- In a gait trainer's joint drive, it brings the angle of the slow output through the hollow motor shaft to an encoder at the far end.
- Datum: the mouth of a blind hole in the output flange, 6.03 diameter and 11 deep, on the drive's axis.
- A lip seal for a 6 mm shaft, fixed in the motor shaft, lies 5 to 7 above the datum and keeps grease in.
- The motor shaft's bore is 8 from there to 42.5 above the datum, and spins at up to 4,800 rpm.
- Encoder magnet: 4 diameter, 2 high, magnetised across its diameter; its top face must lie 45.5 above the datum, on the axis.
- Load: the seal's drag only. Grease at the lower end.
- 400 a year.

The seal fixes the diameter at 6 mm. That leaves 1 mm all round inside the spinning 8 mm bore. The lip runs on the rod at π × 6 mm × 80 rev/s = 1.5 m/s, so the surface must be smooth and must not rust.

I turn it from 303 stainless bar. It cuts cleanly, and it is hardly magnetic, so it doesn't short-circuit the magnet that sits in it.

The rod is 55.5 mm long. Its lower 10 mm are bonded in the flange's hole, which has 0.03 mm for the adhesive. The hole is 1 mm deeper than that, so the magnet's height is set from the top during bonding and doesn't depend on the hole's floor.

At the top a pocket of 4.05 × 2 mm takes the magnet flush and centres it. Chamfers of 0.5 mm at both ends lead the rod into the hole and through the seal's lip.

The model, in build123d:

```python
"""Sensor rod. z runs up the drive's axis; the datum, the mouth of the flange's hole, lies at z = 25."""

from functools import cache
from math import radians, sin, tan
from build123d import *

CUP_Z = 22
MAGNET_TOP = 70.5
MAGNET = (4, 2)
C = -0.5  # in an outline, a positive third number rounds the corner and a negative one chamfers it


def course(points, closed=False):
    """The lines and arcs through the points, with their corners rounded or chamfered."""
    spots, runs = [Vector(*p[:2]) for p in points], []
    for k, p in enumerate(spots):
        r = points[k][2] if len(points[k]) > 2 else 0
        if not r:
            runs.append([p])
            continue
        a, b = (spots[k - 1] - p).normalized(), (spots[(k + 1) % len(spots)] - p).normalized()
        half = radians(a.get_angle(b)) / 2
        crown = [p + (a + b).normalized() * (r / sin(half) - r)] if r > 0 else []
        back = r / tan(half) if r > 0 else -r
        runs.append([p + a * back, *crown, p + b * back])
    edges = []
    for run, after in zip(runs, runs[1:] + [runs[0] if closed else runs[-1][-1:]]):
        if len(run) > 1:
            edges.append(Edge.make_three_point_arc(*run) if len(run) == 3 else Edge.make_line(*run))
        if (after[0] - run[-1]).length > 1e-6:
            edges.append(Edge.make_line(run[-1], after[0]))
    return edges


def outline(points):
    face = Face(Wire(course(points, closed=True)))
    return face if face.normal_at().Z > 0 else -face


def turned(profile, mode=Mode.ADD):
    """A body of revolution about z; the profile gives diameters and heights."""
    revolve(Plane.XZ * outline([(p[0] / 2, *p[1:]) for p in profile]), Axis.Z, mode=mode)


ROD_SEAT = CUP_Z - 7
MAGNET_SEAT = MAGNET_TOP - MAGNET[1]
SENSOR_ROD = [(0, ROD_SEAT), (6, ROD_SEAT, C), (6, MAGNET_TOP, C), (MAGNET[0] + 0.05, MAGNET_TOP), (MAGNET[0] + 0.05, MAGNET_SEAT), (0, MAGNET_SEAT)]


@cache
def make_sensor_rod():
    with BuildPart() as p:
        turned(SENSOR_ROD)
    return p.part


result = make_sensor_rod()
```
